Twelve ready-wound coils have to slide onto the stator's teeth from outside, and a yoke ring then drops over them hot. This part is one sheet of the toothed inner core.

Everything is measured from the shaft axis. The rotor has ten poles, is 42.2 mm across and runs with a gap of 0.4. Each coil takes the radii from 22.8 to 32.8 and is 11.9 wide outside and 6.3 inside, with a 0.2 mm liner on each flank. The yoke is 74 across and needs at least 2 mm of metal outside anything that enters it. It must hold every tooth and pass its flux.

The stack is 42 mm long and sees 250 Hz at rated speed. The bore must stay round without the yoke. 2,520,000 sheets a year.

At 250 Hz, 0.5 mm electrical steel keeps the iron loss moderate, and 84 sheets make the 42 mm stack. Two and a half million a year can only be stamped.

The teeth are 5.6 mm wide, which fills the coil's window once liners and play are taken off. At the bore each tip widens to 7.2 mm and stops the coil. Bridges 0.5 mm thick join the tips, so one punch makes the whole 43 mm bore and it stays round while the coils go on. They short some of the magnets' flux, which is why they are no thicker than the sheet.

Each tooth ends in a dovetail, 3.2 mm at its neck and 4.2 at its head. That is narrower than the tooth, so the coil passes over it. It is 1.5 mm high and leaves the yoke just over 2 mm. The tooth's shoulders beside the neck bear on the yoke and carry part of the flux across. At 1.2 mm each they are only 2.4 of the tooth's 5.6 mm, so the rest crosses through the dovetail, which must fit the yoke closely too.

CAD program (build123d, mm):

```python
"""Star lamination."""

import math
from build123d import *

TEETH = 12
SHEET = 0.5
STATOR_BORE = 43
TOOTH_W, TIP_W, BRIDGE, BRIDGE_ANGLE = 5.6, 7.2, 0.5, 8
SLOT_IN, SLOT_OUT = 22.3, 33.3
DOVETAIL_NECK, DOVETAIL_W, DOVETAIL_H = 3.2, 4.2, 1.5


def polar(radius, angle):
    return radius * math.cos(math.radians(angle)), radius * math.sin(math.radians(angle))


def turned(corners, angle):
    """Corners (x, y) or (x, y, radius), turned about the axis."""
    cos, sin = polar(1, angle)
    return [(x * cos - y * sin, x * sin + y * cos, *radius) for x, y, *radius in corners]


def around(corners, count):
    return [corner for k in range(count) for corner in turned(corners, 360 * k / count)]


def both_sides(corners):
    return [(x, -y, *radius) for x, y, *radius in reversed(corners)] + corners


DOVETAIL = [(SLOT_OUT + DOVETAIL_H, DOVETAIL_W / 2), (SLOT_OUT, DOVETAIL_NECK / 2)]
BRIDGE_R = (STATOR_BORE / 2 + BRIDGE) / math.cos(math.radians(BRIDGE_ANGLE / 2))
STAR = around(both_sides([*DOVETAIL, (SLOT_OUT, TOOTH_W / 2), (SLOT_IN, TOOTH_W / 2), (SLOT_IN, TIP_W / 2), polar(BRIDGE_R, 180 / TEETH - BRIDGE_ANGLE / 2)]), TEETH)

with BuildPart() as star:
    with BuildSketch():
        Polygon(*STAR, align=None)
        Circle(STATOR_BORE / 2, mode=Mode.SUBTRACT)
    extrude(amount=SHEET)

result = star.part
```
